- Sits between a camera rail and its metal bracket under a drone. It holds the rail and keeps some of the rotors' vibration from the camera.
- Bracket: a round hole 14.5 mm in diameter through 5 mm of aluminium.
- Rail: a smooth laminate tube, 12 mm outside, on the same axis. It is pushed through after this part is in place.
- Load: 55 N up or down, and 20 N along the rail.
- Camera: 1.5 kg, carried by two rails in four of these parts.
- Vibration: mostly 67 Hz in hover, up to 105 Hz.
- The rail must not creep lengthwise, and no glue is wanted, so that a bent rail can be changed.
- Outdoors. 600 a year.

The rail has to be held by squeeze alone, so this is a rubber ring with a groove. EPDM lasts outdoors and is pressed in a two-part mould.

The groove is 14.5 mm in diameter and 5 mm wide, to match the bracket. A lip 1.5 mm thick on each side stands 1 mm higher and keeps the ring in its hole. With the bore still empty, the ring can be folded enough to push a 16.5 mm lip through. Once the rail is in, it can't fold any more and is locked.

The bore is 11.64 mm, 3% under the rail, so the stretched rubber grips it along the full 8 mm. Between rail and metal lies 1.25 mm of rubber. That keeps the two from touching and rattling, but by itself the ring misses the need to keep vibration from the camera. With rubber of 3 MPa its stiffness is at least π × 6.6 × 5 × 3 / 1.25 = 250 N/mm; under a quarter of the camera, 0.375 kg, that resonates at 130 Hz and takes out vibration only above 1.4 times as much, 180 Hz. At 67 Hz all of it gets through, and near 105 Hz it grows.

No usual rubber is soft enough at this thickness, and one that was, at 33 N/mm or less, would give 1.7 mm under 55 N, more than the 1.25 mm there is. So the ring only holds the rail, and the designer of the camera's mounting is asked for four soft mounts between rails and camera, of about 13 N/mm each and with 5 mm of free travel up and down; 55 N moves them 4.2 mm. They resonate at 30 Hz and should let through about a quarter at 67 Hz; how much they really take out has to be tested. Until the camera has them, its vibration need isn't met.

CAD program (OpenSCAD, mm):

```openscad
// Rail grommet.

$fn = 96;

RAIL_D = 12;
HANGER_T = 5;
GROMMET_D = 14.5;
GROMMET_FLANGE = 16.5;
GROMMET_LIP = 1.5;
GRIP = 0.97;  // a rubber bore over the tube that it holds

module grommet() {
    bore_r = GRIP * RAIL_D / 2;
    height = HANGER_T + 2 * GROMMET_LIP;

    rotate_extrude()
        difference() {
            translate([bore_r, -height / 2])
                square([GROMMET_FLANGE / 2 - bore_r, height]);
            translate([GROMMET_D / 2, -HANGER_T / 2])
                square([GROMMET_FLANGE, HANGER_T]);
        }
}

grommet();
```
